- The body of a robot vacuum's drive wheel: it carries the tyre and closes the wheel's outer face.
- Datum: wheel axis. z = 0 lies 4 mm outside the gear case's deck, with the outer side toward +z.
- Tyre: soft TPE, 68 mm across, z = 1.5 to 19.5, moulded on afterwards. It must not creep round or off.
- Steel shaft: 5.97 mm across up to z = 12.2, then a hexagon, 5 mm across flats and turned down to 5.7 mm across its corners, to 19.6. An M3 screw with an 8 mm washer goes in its end and clamps on the steel.
- Gear case: a collar of radius 26.6 reaches z = 2 and must enter the wheel against hair. A bearing boss, 14.6 mm across, ends at z = 10.5 with a 0.5 mm shim on it. 0.5 mm of end play is wanted.
- 15 N from the floor, 0.85 N·m in a jam.
- 200,000 a year.

ABS is cheap to mould, and there are TPE grades that bond to it. The rim doesn't rely on the bond alone: twelve keys, 5 × 6 mm and 0.9 high, lie buried under the tyre and hold it round the rim and sideways. The rim is widest in the middle, where the mould parts, so the tyre hides the line.

The rim's inside radius of 27.3 mm or more clears the collar by at least 0.7 mm. Six ribs and a ring stiffen the 2 mm face. The ribs stop at z = 12.5, clear of the bearing boss.

The centre boss ends at z = 11.5, which leaves the 0.5 mm of end play over the shim. Its socket is 4.97 mm across flats, a light press fit, and 7.3 mm long. A jam gives 850 / (6 × 1.37² / 3 × 7.3) = 31 MPa at the corners, which is close for ABS. The socket ends at z = 19.5, just short of the shaft, in a 9.4 mm recess that takes the washer.

CAD program (CadQuery, mm):

```python
"""Wheel hub."""

import math
import cadquery as cq

DRAFT = 0.75
DEEP_DRAFT = 0.6
SHORT_DRAFT = 2
WALL = 2
LEAD_IN = 0.3
ROOT_R = 0.6
OUTPUT_Z = 18.3
OUTPUT_WEB = 2.5
SHAFT_TOP_Z = 44.6
SHAFT_HEAD_H = 4
SHAFT_SEAT_L = 2
SHAFT_Z = OUTPUT_Z - OUTPUT_WEB - SHAFT_HEAD_H
BUSH_L = 16
BUSH_Z = OUTPUT_Z
BEARING_LIP_T = 1.2
BEARING_TOP_Z = BUSH_Z + BUSH_L + BEARING_LIP_T
SHIM_T = 0.5
WHEEL_END_PLAY, HUB_PILOT_L = 0.5, 0.7
JOURNAL_Z = (SHAFT_Z + SHAFT_HEAD_H + SHAFT_SEAT_L, BEARING_TOP_Z + SHIM_T + WHEEL_END_PLAY + HUB_PILOT_L)
RIB_T = 1.3
WHEEL_Z = 25
TYRE_Z = 1.5
TYRE_W = 18
TYRE_MID_Z = TYRE_Z + TYRE_W / 2
HUB_H, HUB_R, HUB_CROWN_R, HUB_EDGE_H, HUB_EDGE_R = 23, 29.5, 27.6, 1.6, 1.5
RIM_INNER_R = 27.3
RIM_KEYS, RIM_KEY_W, RIM_KEY_L, RIM_KEY_H = 12, 5, 6, 0.9  # buried in the tyre, which they hold round the rim and both ways across it
HUB_RIBS, HUB_RIB_Z, HUB_RING_R, HUB_RING_Z = 6, 12.5, 17, 16
HUB_BOSS_D, HUB_CUP_D, HUB_PILOT_D, HUB_SOCKET_AF = 10.4, 13.2, 6.1, 4.97  # the socket is a light press fit
HUB_BOSS_Z = JOURNAL_Z[1] - HUB_PILOT_L - WHEEL_Z
SHAFT_PROUD = 0.1  # the wheel screw's washer is clamped on the steel of the shaft, and only keeps the hub from sliding off
RECESS_D, RECESS_EDGE_R, RECESS_Z = 9.4, 1.4, SHAFT_TOP_Z - SHAFT_PROUD - WHEEL_Z


def level(z):
    return cq.Workplane("XY", origin=(0, 0, z))


def lean(height, angle=DRAFT):
    return height * math.tan(math.radians(angle))


def pillar(d, start, end, angle=DRAFT, ease=0):
    """A boss or core pin on the z axis, d across at height start, that narrows toward end."""
    height, way = abs(end - start), 1 if end > start else -1
    cone = cq.Workplane(obj=cq.Solid.makeCone(
        d / 2, d / 2 - lean(height, angle), height, cq.Vector(0, 0, start), cq.Vector(0, 0, way)))
    if ease:
        cone = cone.faces(">Z" if way > 0 else "<Z").edges().fillet(ease)
    return cone


def lead_in(d, z, way, size=LEAD_IN):
    """The chamfer at the mouth of a hole of diameter d at height z; the hole runs on toward way."""
    return pillar(d + 2 * size, z, z + way * 1.5 * size, 45)


def hexagon(across_flats):
    return level(0).polygon(6, across_flats / math.cos(math.radians(30)))


def rim_outside():
    """What the tyre is moulded round: a drum that is widest in the middle, with a row of keys there."""
    rim_r = HUB_R + lean(TYRE_W / 2, DEEP_DRAFT)
    rim = pillar(2 * rim_r, TYRE_MID_Z, 0, DEEP_DRAFT).union(
        pillar(2 * rim_r, TYRE_MID_Z, TYRE_Z + TYRE_W, DEEP_DRAFT))
    for way in (1, -1):
        keys = (
            level(TYRE_MID_Z)
            .polarArray(rim_r + RIM_KEY_H - WALL / 2, 0, 360, RIM_KEYS)
            .rect(WALL, RIM_KEY_W)
            .extrude(way * RIM_KEY_L / 2, taper=SHORT_DRAFT)
        )
        rim = rim.union(keys)
    return rim


def make_wheel_hub():
    tyre_edge, under_face, shoulder = TYRE_Z + TYRE_W, HUB_H - WALL, HUB_BOSS_Z + HUB_PILOT_L

    # Closed face with its bevelled edge, and the rim
    hub = (
        cq.Workplane("XZ")
        .polyline([
            (0, HUB_H), (0, tyre_edge), (HUB_R, tyre_edge),
            (HUB_R - lean(HUB_H - HUB_EDGE_H - tyre_edge, SHORT_DRAFT), HUB_H - HUB_EDGE_H), (HUB_CROWN_R, HUB_H),
        ])
        .close()
        .revolve(360, (0, 0, 0), (0, 1, 0))
        .faces(">Z").edges().fillet(HUB_EDGE_R)
        .union(rim_outside())
        .cut(pillar(2 * (RIM_INNER_R + lean(under_face, DEEP_DRAFT)), 0, under_face, DEEP_DRAFT, ease=ROOT_R))
    )

    # Ribs, and the boss with its hexagon socket
    for k in range(HUB_RIBS // 2):
        rib = (
            level(under_face)
            .transformed(rotate=(0, 0, k * 360 / HUB_RIBS))
            .rect(RIM_INNER_R + HUB_R - WALL / 2, RIB_T)
            .extrude(HUB_RIB_Z - under_face, taper=DRAFT)
        )
        hub = hub.union(rib)
    ring = pillar(2 * HUB_RING_R + RIB_T, under_face, HUB_RING_Z).cut(
        pillar(2 * HUB_RING_R - RIB_T + 2 * lean(under_face - HUB_RING_Z), HUB_RING_Z, under_face))
    socket = hexagon(HUB_SOCKET_AF).extrude(RECESS_Z - shoulder).translate((0, 0, shoulder))
    hub = (
        hub.union(ring)
        .union(pillar(HUB_CUP_D, under_face, RECESS_Z - WALL))
        .union(pillar(HUB_BOSS_D, RECESS_Z - WALL, HUB_BOSS_Z))
        .cut(pillar(HUB_PILOT_D, HUB_BOSS_Z, shoulder, SHORT_DRAFT))
        .cut(lead_in(HUB_PILOT_D, HUB_BOSS_Z, 1))
        .cut(socket)
    )

    # Recess for the centre screw, blended into the face
    return (
        hub.cut(pillar(RECESS_D, HUB_H, RECESS_Z, SHORT_DRAFT, ease=ROOT_R))
        .faces(">Z").edges(cq.selectors.RadiusNthSelector(0)).fillet(RECESS_EDGE_R)
    )


result = make_wheel_hub()
```
